Each wheel of a tracked pool robot turns on a bush over a fixed stub, and something must keep it from sliding off. That's this part: 120,000 a year, four per robot.

Datum is the stub's end face, on the axle. The bush ends flush with it and is 28.5 mm across. The wheel is acetal; its bore is 28.9 mm and its outer face lies 0.3 mm inboard of the datum. Inside, the stub is a tube with a 20 mm mouth. It has a central boss 8.6 mm across, piloted for a 4.2 mm screw with a head 3.5 mm high, and four ribs up to 2 mm wide at right angles, starting 0.3 mm below the end. Over the screw, a cover's inner face stands 7.3 mm outboard.

The wheel turns at 30 rpm in both directions, in gritty water. Allow 80 N of outward thrust, the robot's whole dry weight on one wheel.

A flat disc under the stub's screw does the job. At 34.5 mm across it overlaps the wheel's bore by 2.8 mm all round, and 80 N on that ring is only 0.3 MPa.

The thrust bends the disc about the screw head. Across a diameter that's roughly 300 N mm on a section 30 × 2.5 mm, or 10 MPa, which acetal carries easily. With the head on top, the stack is 6.0 mm high and clears the cover by 1.3 mm.

The wheel rubs the disc in both directions and would in time turn the screw loose. Four keys, 2.5 mm deep, therefore drop between the stub's ribs and hold the disc still.

Acetal on an acetal wheel isn't the best wearing pair. I accept it because the contact is slow and occasional. The disc is injection moulded, with its keys in one mould half.

The model, in OpenSCAD:

```openscad
// Wheel disc.

$fn = 96;

WALL = 2.5;
STUB_D = 24;
STUB_BORE = 19.4;
BUSH_WHEEL_D = 28.5;
LARGE = [4.2, 3.3, 4.6, 8.4, 8, 3.5];

eps = 0.01;

// keys between the stub's ribs
module keys() {
    difference() {
        circle(STUB_BORE / 2);
        circle(STUB_BORE / 2 - 2.2);
        for (a = [0, 90])
            rotate(a) square([STUB_D, 2], center = true);
    }
}

difference() {
    union() {
        cylinder(r = BUSH_WHEEL_D / 2 + 3, h = WALL, $fn = 192);
        translate([0, 0, -2.5])
            linear_extrude(2.5 + eps) keys();
    }
    translate([0, 0, -eps])
        cylinder(r = LARGE[2] / 2, h = WALL + 2 * eps);
}
```
